In a hand-worked tool changer, this part locks three studs when a fitter swings it with up to 150 N, and it must stay locked under 395 N of clamp force. It lies on a flat body (z = 0) and turns on a 27.95 mm journal, under a 31 mm flange at z = 2.4 that presses on it through a disc spring needing 0.8 mm and a 31 x 0.3 mm thrust ring; the studs stand at radius 20, 0/120/240°, with 7.46 mm heads, 5.1 mm necks and flat shoulders that end at z = 0.18, and the worst takes 1,000 N. Also given are a 2.5 mm stop pin (radius 18, 80°), a 2.5 mm detent ball (radius 20, 200°), a radial 2.5 mm lock pin at 20° reaching in to radius 22, mounting screws with 7 mm heads (radius 20, 60/180/300°) to be reached when open, a tool face at z = 2.3, and a knob with 8.7 mm sleeves; 1,000 a year, greased.

The studs slide on this plate under load, so it is 420 stainless, laser-cut with stock, milled, hardened to 50 HRC and ground. At 2 mm thick it stays below the tool face even when lifted 0.18 mm.

Each keyhole is 8 mm at the wide end for the head and 5.7 mm at the narrow end for the neck. A 20° swing moves it 7 mm along the stud circle. A 6° ramp underneath draws the stud in. On that slope the clamp force would push the lever back against friction alone, so the ramp ends 3° early and the locked shoulder rests on flat, ground steel.

Spring and thrust ring need 1.1 mm under the flange, so a 31.2 mm pocket leaves a 1.3 mm floor. An arc slot meets the stop pin at both ends, two dimples 20° apart take the ball, and a 3 mm notch takes the lock pin. The knob's eye is 37.5 mm out, for leverage. Three 8 mm holes line up with the mounting screws when open.

The part in FreeCAD (millimetres):

```python
"""Lever plate."""

import math

import FreeCAD as App
import Part
from FreeCAD import Vector

MOUTH = 0.2  # chamfer at the mouth of a hole
BODY_D = 50
CIRCLE_R = 20  # studs and mounting holes
STUD_ANGLES, MOUNT_ANGLES = (0, 120, 240), (60, 180, 300)  # on the robot half
PIN_D = 2.5
STOP_R, STOP_ANGLE = 18, 80
DETENT_ANGLE, DIMPLE_D = 200, 2
PLATE_T, PLATE_EDGE = 2, 0.4
SWING = 20  # clockwise from open to locked
PLATE_BORE_D = 28  # H7
POCKET_D, POCKET_FLOOR, POCKET_BLEND = 31.2, 1.3, 0.1  # for thrust washer and clamp spring, under the hub's flange
LEVER_ANGLE, LEVER_R, LEVER_WAIST_R, EYE_D = 190, 37.5, 6.5, 16
EYE_HOLE_D = 9
KEYHOLE_D, KEYHOLE_W, KEYHOLE_OVERRUN = 8, 5.7, 0.5
KEYHOLE_LEAD = 0.5  # chamfer under the wide end, which catches a stud that isn't quite home
RAMP_SLOPE, RAMP_W, RAMP_START = 6, 8.4, 4  # under the flanks of each keyhole
RAMP_DWELL = 3  # the ramp ends so far before the locked stud, which bears on the ground underside
ACCESS_D = 8  # over the mounting holes while the lever is open
STOP_SLOT_W = 2.8
NOTCH_W, NOTCH_FLOOR = 3, 21.3
LATCH_ANGLE = 20
ORIGIN, Z = Vector(0, 0, 0), Vector(0, 0, 1)


def polar(r, angle, z=0):
    return Vector(r * math.cos(math.radians(angle)), r * math.sin(math.radians(angle)), z)


def on_circle(r, angles, z=0):
    return [polar(r, a, z) for a in angles]


def around(shape, angles):
    return [shape.rotated(ORIGIN, Z, a) for a in angles]


def arc(r, start, end):
    """An arc about the origin."""
    return Part.Arc(polar(r, start), polar(r, (start + end) / 2), polar(r, end))


def slot_end(r, width, angle, side):
    """The round end of a curved slot, bulging counterclockwise (side 1) or clockwise (side -1)."""
    tip = polar(r, angle) + polar(side * width / 2, angle + 90)
    return Part.Arc(polar(r - width / 2, angle), tip, polar(r + width / 2, angle))


def prism(curves):
    """A body as thick as the plate, from the curves of its outline."""
    return Part.Face(Part.Wire([c.toShape() for c in curves])).extrude(Vector(0, 0, PLATE_T))


def lever_waist():
    """Centre of the arc that touches both the disc and the eye, with the lever along x."""
    to_disc, to_eye = BODY_D / 2 + LEVER_WAIST_R, EYE_D / 2 + LEVER_WAIST_R
    x = (to_disc**2 - to_eye**2 + LEVER_R**2) / (2 * LEVER_R)
    return x, math.sqrt(to_disc**2 - x**2)


def plate_body():
    x, y = lever_waist()
    waist, eye = Vector(x, y, 0), Vector(LEVER_R, 0, 0)
    # Where the waist touches the disc and the eye
    d = waist * (BODY_D / 2 / (BODY_D / 2 + LEVER_WAIST_R))
    e = eye + (waist - eye) * (EYE_D / 2 / (EYE_D / 2 + LEVER_WAIST_R))
    d2, e2 = Vector(d.x, -d.y, 0), Vector(e.x, -e.y, 0)
    body = prism([
        Part.Arc(d, Vector(-BODY_D / 2, 0, 0), d2),
        Part.Arc(d2, Vector(x, LEVER_WAIST_R - y, 0), e2),
        Part.Arc(e2, Vector(LEVER_R + EYE_D / 2, 0, 0), e),
        Part.Arc(e, Vector(x, y - LEVER_WAIST_R, 0), d),
    ])
    return body.rotated(ORIGIN, Z, LEVER_ANGLE)


def stop_slot():
    """Its ends meet the stop pin when the lever is open and when it is locked."""
    slack = math.degrees((STOP_SLOT_W - PIN_D) / 2 / STOP_R)
    start, end = STOP_ANGLE + slack, STOP_ANGLE + SWING - slack
    return prism([
        arc(STOP_R - STOP_SLOT_W / 2, start, end),
        slot_end(STOP_R, STOP_SLOT_W, end, 1),
        arc(STOP_R + STOP_SLOT_W / 2, end, start),
        slot_end(STOP_R, STOP_SLOT_W, start, -1),
    ])


def notch():
    """It comes to the lock pin when the lever is locked."""
    gap = Part.makeBox(BODY_D / 2, NOTCH_W, PLATE_T, Vector(NOTCH_FLOOR, -NOTCH_W / 2, 0))
    return gap.rotated(ORIGIN, Z, LATCH_ANGLE + SWING)


def keyhole():
    """One keyhole, with its wide end on x."""
    inner, outer = CIRCLE_R - KEYHOLE_W / 2, CIRCLE_R + KEYHOLE_W / 2
    # Angles at which the flanks of the slot leave the wide end
    from_inner, from_outer = [
        math.degrees(math.acos((r**2 + CIRCLE_R**2 - (KEYHOLE_D / 2) ** 2) / (2 * r * CIRCLE_R)))
        for r in (inner, outer)
    ]
    end = SWING + KEYHOLE_OVERRUN
    return prism([
        Part.Arc(polar(outer, from_outer), Vector(CIRCLE_R, -KEYHOLE_D / 2, 0), polar(inner, from_inner)),
        arc(inner, from_inner, end),
        slot_end(CIRCLE_R, KEYHOLE_W, end, 1),
        arc(outer, end, from_outer),
    ])


def keyhole_lead():
    """The chamfer under the wide end of one keyhole, with the cone's seam in the open slot."""
    r = KEYHOLE_D / 2
    cone = Part.makeCone(r + 2 * KEYHOLE_LEAD, r - KEYHOLE_LEAD, 3 * KEYHOLE_LEAD)
    return cone.rotated(ORIGIN, Z, 90).translated(Vector(CIRCLE_R, 0, -KEYHOLE_LEAD))


def keyhole_ramp():
    """The room under one keyhole, whose wide end lies on x. It shallows toward the narrow end, and so draws the stud in."""
    crest = SWING - RAMP_DWELL
    inner, outer = CIRCLE_R - RAMP_W / 2, CIRCLE_R + RAMP_W / 2
    section = Part.Face(Part.makePolygon([
        Vector(inner, 0, -1),
        Vector(inner, 0, 0),
        Vector(outer, 0, 0),
        Vector(outer, 0, -1),
        Vector(inner, 0, -1),
    ]))
    track = section.rotated(ORIGIN, Z, RAMP_START).revolve(ORIGIN, Z, SWING - RAMP_START)
    return track.rotated(ORIGIN, polar(1, crest), -RAMP_SLOPE)


plate = plate_body()
plate = plate.makeChamfer(PLATE_EDGE, [e for e in plate.Edges if e.BoundBox.ZMin > PLATE_T - 0.01])

openings = [Part.makeCylinder(ACCESS_D / 2, PLATE_T, p) for p in on_circle(CIRCLE_R, MOUNT_ANGLES)]
openings += around(keyhole(), STUD_ANGLES)
openings.append(stop_slot())
plate = plate.cut(openings)
top = max(plate.Faces, key=lambda f: f.CenterOfMass.z)
rims = [e for w in top.Wires if not w.isSame(top.OuterWire) for e in w.Edges]
plate = plate.makeChamfer(MOUTH, rims)

plate = plate.cut([notch(), Part.makeCylinder(EYE_HOLE_D / 2, PLATE_T, polar(LEVER_R, LEVER_ANGLE))])

pocket = Part.makeCylinder(POCKET_D / 2, PLATE_T - POCKET_FLOOR, Vector(0, 0, POCKET_FLOOR))
pocket = pocket.makeFillet(POCKET_BLEND, [e for e in pocket.Edges if e.BoundBox.ZMax < POCKET_FLOOR + 0.01])
plate = plate.cut(pocket)

bore_r = PLATE_BORE_D / 2
plate = plate.cut(Part.makeCylinder(bore_r, POCKET_FLOOR))
plate = plate.cut(Part.makeCone(bore_r - MOUTH, bore_r + 2 * MOUTH, 3 * MOUTH, Vector(0, 0, POCKET_FLOOR - 2 * MOUTH)))

# Underside: lead-in and ramp of each keyhole, and a dimple for the detent ball at each end of the swing
plate = plate.cut(around(keyhole_lead(), STUD_ANGLES))
plate = plate.cut(around(keyhole_ramp(), STUD_ANGLES))
plate = plate.cut([
    Part.makeCone(DIMPLE_D / 2, 0, DIMPLE_D / 2, p)
    for p in on_circle(CIRCLE_R, (DETENT_ANGLE, DETENT_ANGLE + SWING))
])

result = plate
Part.show(result)
```
